A UV lamp in a water purifier sits in a quartz sleeve. This nut keeps the sleeve and its seal in the steel chamber, and holds the lamp so that it can be drawn out by hand.
- Datum: the chamber's front face. Forward is toward the user.
- Chamber neck: M32 × 1.5 outside, reaching 11 mm back from the datum. An O-ring lies in a 24.8 mm recess in the face, and the nut must close it.
- Sleeve: 20 mm outside, 17 mm inside. Its end stands 3 mm forward and is brittle.
- Lamp: a 16 mm collar behind a 22 mm cap. The cap seats 9 mm forward. The lamp must not slide out by itself.
- The housing's front wall, 8 to 11 mm behind the datum, has a 41 mm hole in which the nut stands.
- Water at 6 bar pushes on sleeve and ring.
- Stray light of 185 and 254 nm, with some ozone.
- 2,000 pieces a year.

Water pushes on the whole recess: 0.6 × 483 = 290 N. The nut carries that on 8 mm of thread at under 1 MPa, so a plastic is strong enough. I chose PVDF because it withstands UV light and ozone. It does not seize on a stainless thread, and it is softer than the quartz that presses on it.

The sleeve's end sits in a recess 20.6 mm wide and 3 mm deep. In front of it the bore narrows to 16.4 mm, less than the sleeve's own 17 mm bore, so the whole end face bears on the lip. Its share is 0.6 × 314 = 188 N, or about 2 MPa.

The lip is 9 mm long in all and gives the lamp's cap its seat. A groove in it, 18.4 mm across and 2 mm wide, holds a 1.5 mm O-ring squeezed 20% on the lamp's collar. That friction keeps the lamp in, and a pull by hand overcomes it.

Outside, the nut is a plain 40 mm round, 0.5 mm clear of the wall's hole. It is turned from bar, with a relief behind the thread.

The model, in OpenSCAD:

```openscad
// UV nut. From the face that closes the O-ring's gland; its lip keeps the sleeve in, and a second ring grips the lamp.

$fn = 96;

THIN_GLAND = 1.2;
THIN_GROOVE = 2;
UV_THREAD = [32, 1.5];
UV_NUT_D = 40;
SLEEVE_D = 20;
NUT_LIP = 9;
LAMP_D = 16;

UV_CREST = UV_THREAD[0] / 2;
NUT_L = 11;
NUT_RELIEF = [UV_CREST + 0.2, -3, 0];  // radius, low, high
NUT_OUTSIDE = [
    [UV_NUT_D / 2 - 0.5, -NUT_L],
    [UV_NUT_D / 2, 0.5 - NUT_L],
    [UV_NUT_D / 2, NUT_LIP]
];
NUT_LIP_BORE = [
    [LAMP_D / 2 + 0.2, NUT_LIP],
    [LAMP_D / 2 + 0.2, 3],
    [SLEEVE_D / 2 + 0.3, 3],
    [SLEEVE_D / 2 + 0.3, 0]
];
LAMP_GROOVE = [LAMP_D / 2 + THIN_GLAND, 5, 5 + THIN_GROOVE];  // radius, low, high

module nut_profile() {
    r = NUT_RELIEF[0];
    low = NUT_RELIEF[1];
    high = NUT_RELIEF[2];
    polygon(concat(
        NUT_OUTSIDE,
        NUT_LIP_BORE,
        [[r, high], [r, low], [UV_CREST, low], [UV_CREST, -NUT_L]]
    ));
}

module lamp_groove_profile() {
    translate([LAMP_D / 2, LAMP_GROOVE[1]])
        square([LAMP_GROOVE[0] - LAMP_D / 2, LAMP_GROOVE[2] - LAMP_GROOVE[1]]);
}

module nut() {
    rotate_extrude()
        difference() {
            nut_profile();
            lamp_groove_profile();
        }
}

nut();
```
